A toy cat needs a tail that stands up behind it in a lively curve, no more than 70 mm above its root, and survives being pulled and bent by children indoors. Take the middle of the root as datum, on a flat seat whose normal leans 50° rearward from upright. The hard shell there is 2.4 mm thick and has an upright hole that measures 8 mm across and 12 mm along the seat. The tail can be put in from inside before the shell is closed, and no tool reaches it afterwards. We need 100,000 a year.

Pulling and bending rule out a hard tail, and a soft one can also fasten itself. I mould it in TPE as one solid piece, in an S that tapers toward a round tip. It is at most 7.8 mm thick across, just under the hole's 8 mm, so only its depth in the plane of the S has to squeeze as it is drawn through from inside.

At the root, a collar of 9.4 × 13.6 mm is squeezed through the hole and snaps out on the seat. Behind the wall, a flange of about 14 × 18 mm bears on the inside of the shell, so a pull from outside works against the wide flange and not the collar. The neck between them fills the 2.4 mm wall.

The S lies in one plane, so the mould parts on the tail's middle plane and needs no slide. The flange's lower end is cut flat for the gate, which the shell hides. The price of a solid section is a slow cooling time.

The model, in CadQuery:

```python
"""Tail. x backward, y up, z across; the origin is the middle of its root. It is drawn through the rump from inside, until its collar snaps out and its flange bears."""

import math
import cadquery as cq

WALL = 2
RUMP = ((47.4, -24, 24, -28, 25.5, (2.3, 2.5), 0), (51, -27.2, 27.2, -32.5, 30.5, (2.4, 2.5), 0), (58, -27.2, 27.2, -33.5, 34, (2.7, 2.6), 0),
        (68, -27.2, 27.2, -34.5, 38.5, (3, 2.7), 0), (79, -27.2, 27.2, -36, 40, (3, 2.8), 0), (90, -27.2, 27.2, -35.8, 38.8, (3, 2.8), 0),
        (122, -27.2, 27.2, -35.8, 38.7, (2.9, 2.7), 0))
RUMP_END = (32, (2.5, 2.3, 2.2))
TAIL_ROOT, TAIL_ROOT_SLOPE = (0, 112.1, 29.2), 50
TAIL = ((0, 0, 5.2), (4.2, 4.6, 4.9), (8.9, 14.3, 4.8), (9.7, 25.3, 4.7), (3.4, 38.8, 4.5), (0.4, 48.3, 4.3), (3.4, 56.3, 4), (10.4, 59.8, 3.7), (18.4, 58.8, 3.5))
TAIL_THICK = 7.8
TAIL_COLLAR = ((0, 4.7, 6.8), (0.8, 4.65, 6.7), (1.5, 4.15, 5.7), (3, 3.6, 4.5))  # height, half width and half length
TAIL_NECK, TAIL_WALL = (4, 6), 2.4  # half width and half length, on the seat
TAIL_FLANGE, TAIL_FLANGE_AT, TAIL_FLANGE_BACK, TAIL_GATE_FLAT = (7, 9), 2.5, 5.4, -11.3


def polar(origin, radius, angle):
    return (origin[0] + radius * math.cos(math.radians(angle)), origin[1] + radius * math.sin(math.radians(angle)))


def lengths(points):
    """How far along the line through the points each of them lies."""
    run = [0]
    for a, b in zip(points, points[1:]):
        run.append(run[-1] + math.dist(a, b))
    return run


def passed(run, s):
    """How many of the points lie no farther along than s."""
    return sum(r <= s for r in run)


def cross_section(x, y0, y1, z1, power, mid, slope):
    """The outline across X at x, above the seam: y0 to y1 wide at height mid, up to z1 high, power how full it is."""
    y, half, high = (y0 + y1) / 2, (y1 - y0) / 2, z1 - mid
    lean = min(slope * abs(high), 0.6 * half)
    turns = [k * math.pi / 200 for k in range(201)]
    rise = [abs(math.sin(t)) ** (2 / power) if 0 < k < 200 else 0 for k, t in enumerate(turns)]
    fine = [(y + (half - lean * r) * math.copysign(abs(math.cos(t)) ** (2 / power), math.cos(t)), mid + high * r) for t, r in zip(turns, rise)]
    run = lengths(fine)
    inner = []
    for k in range(1, 12):
        s = run[-1] * k / 12
        i = passed(run, s) - 1
        inner.append([a + (b - a) * (s - run[i]) / (run[i + 1] - run[i]) for a, b in zip(fine[i], fine[i + 1])])
    ways = [cq.Vector(0, -lean, way * high).normalized() * (run[-1] / 12) for way in (1, -1)]
    arch = cq.Edge.makeSpline([cq.Vector(x, *p) for p in (fine[0], *inner, fine[-1])], tangents=ways, parameters=list(range(13)), scale=False)
    return cq.Wire.assembleEdges([arch, cq.Edge.makeLine(cq.Vector(x, y0, mid), cq.Vector(x, y1, mid))])


def domed(row, depth, powers, neighbour):
    """Rows that close an end over depth, as far as the neighbouring row. powers is how full the end is across, below and above."""
    x, y0, y1, z0, z1, n, mid = row
    y, out = (y0 + y1) / 2, []
    for f in (0.12, 0.2, 0.3, 0.4, 0.5, 0.6, 0.7, 0.8, 0.87, 0.93, 0.97, 0.99, 1):
        left = (1 - f ** powers[0]) ** (1 / powers[0])
        below, above = ((1 - left ** p) ** (1 / p) for p in powers[1:])
        out.append((x + depth * (1 - left), y + (y0 - y) * f, y + (y1 - y) * f, mid + (z0 - mid) * below, mid + (z1 - mid) * above, n, mid))
    return [r for r in out if abs(r[0] - x) < abs(neighbour[0] - x) - 3]


def even(rows, count=30):
    """Rows at even steps, on curves that pass through the given ones and never overshoot them."""
    flat = [(*r[:5], *r[5], r[6]) for r in rows]
    steps = [math.hypot(b[0] - a[0], max(abs(v - u) for u, v in zip(a[1:5], b[1:5]))) for a, b in zip(flat, flat[1:])]
    rates = [[(v - u) / h for u, v in zip(a, b)] for a, b, h in zip(flat, flat[1:], steps)]
    slopes = [rates[0], *([2 * p * q / (p + q) if p * q > 0 else 0 for p, q in zip(a, b)] for a, b in zip(rates, rates[1:])), rates[-1]]
    out = []
    for i in range(count):
        s, k = i * sum(steps) / (count - 1), 0
        while k < len(steps) - 1 and s > steps[k]:
            s, k = s - steps[k], k + 1
        t, h = s / steps[k], steps[k]
        r = [(1 + 2 * t) * (1 - t) ** 2 * a + t * (1 - t) ** 2 * h * p + t * t * (3 - 2 * t) * b + t * t * (t - 1) * h * q
             for a, b, p, q in zip(flat[k], flat[k + 1], slopes[k], slopes[k + 1])]
        out.append((*r[:5], (r[5], r[6]), r[7]))
    return out


def laid(rows, wall, end):
    """The rows with their far end closed, moved in by wall square to the surface."""
    rows = even((*rows[:-1], *domed(rows[-1], -end[0], end[1], rows[-2])[::-1]))
    out = []
    for k, r in enumerate(rows):
        a, b = rows[max(k - 1, 0)], rows[min(k + 1, len(rows) - 1)]
        slopes = [(b[i] - a[i]) / (b[0] - a[0]) * (-1 if i % 2 else 1) for i in range(1, 5)]
        shift = wall * math.sin(math.atan(sum(slopes) / 4))
        out.append((r[0] + shift, *(r[i] + (wall * math.hypot(1, m) - m * shift) * (1 if i % 2 else -1) for i, m in zip(range(1, 5), slopes)), *r[5:]))
    return out


def rump(wall):
    """The room in the rump above the seam, smaller than the rump by wall; it reaches past the seam."""
    rows = [(*r[:6], r[6] - 0.3) for r in laid(RUMP, wall, RUMP_END)]
    near = [(rows[max(k - 1, 0)], rows[min(k + 1, len(rows) - 1)]) for k in range(len(rows))]
    steep = [min(math.hypot(1, max(abs(b[1] - a[1]), abs(b[2] - a[2])) / (b[0] - a[0])), 4) for a, b in near]
    sections = [cross_section(x, y0, y1, z1, n[0], mid, math.tan(math.radians(1.5)) * s)
                for (x, y0, y1, z0, z1, n, mid), s in zip(rows, steep)]
    along_y = cq.Location((0, 0, 0), (0, 0, 1), 90)
    return cq.Workplane(obj=cq.Solid.makeLoft([section.moved(along_y) for section in sections]))


ORIGIN = (0, 0)
TAIL_PLACE = cq.Location(TAIL_ROOT, (1, 0, 0), -TAIL_ROOT_SLOPE)


def oval(wide, long, z, y=0.0):
    """An ellipse of half width wide and half length long, at height z over the tail's seat."""
    return cq.Wire.makeEllipse(long, wide, cq.Vector(0, y, z), cq.Vector(0, 0, 1), cq.Vector(0, 1, 0)).moved(TAIL_PLACE)


def tail_hole(by=0.0):
    """It is upright, for the mould."""
    seat = oval(TAIL_NECK[0] - by, TAIL_NECK[1] - by, 0).translate(cq.Vector(0, 0, 0.5))
    return cq.Workplane(obj=cq.Solid.extrudeLinear(seat, [], cq.Vector(0, 0, -6)))


TAIL_FRAME = cq.Location(cq.Plane(origin=TAIL_ROOT, xDir=(0, 1, 0), normal=(1, 0, 0)))

path = cq.Edge.makeSpline([cq.Vector(x, y, 0) for x, y, _ in TAIL],
                          tangents=[cq.Vector(*polar(ORIGIN, 1, 90 - TAIL_ROOT_SLOPE), 0), cq.Vector(1, -0.35, 0)])
run = lengths([row[:2] for row in TAIL])


def ring(t, size=1.0, past=0.0):
    k = min(passed(run, t * run[-1]), len(run) - 1)
    r = TAIL[k - 1][2] + (TAIL[k][2] - TAIL[k - 1][2]) * (t * run[-1] - run[k - 1]) / (run[k] - run[k - 1])
    way = path.tangentAt(t)
    return cq.Wire.makeEllipse(r * size, min(r - 0.1, TAIL_THICK / 2) * size,
                               path.positionAt(t) + way * past, way, way.cross(cq.Vector(0, 0, 1)))


tip = [ring(1, math.cos(a), TAIL[-1][2] * math.sin(a)) for a in map(math.radians, (30, 55, 78))]

flange = cq.Solid.makeLoft([oval(*TAIL_FLANGE, z, TAIL_FLANGE_AT) for z in (-TAIL_WALL, -TAIL_FLANGE_BACK)])
above_tail = cq.Workplane("XY").box(40, 40, 10, centered=(True, True, False)).val().moved(TAIL_PLACE)
neck = tail_hole(0.1).cut(cq.Workplane(obj=above_tail))
collar = cq.Solid.makeLoft([oval(wide, long, z) for z, wide, long in TAIL_COLLAR], True)
root = (
    cq.Workplane(obj=flange)
    .intersect(rump(WALL + 0.05))
    .union(neck)
    .union(cq.Workplane(obj=collar))
)

gate = cq.Workplane("XZ", origin=(0, TAIL_GATE_FLAT, 0)).rect(80, 80).extrude(20)
result = (
    cq.Workplane(obj=cq.Solid.makeLoft([*(ring(k / 26) for k in range(27)), *tip]))
    .union(cq.Workplane(obj=root.val().moved(TAIL_FRAME.inverse)))
    .cut(gate)
)
```
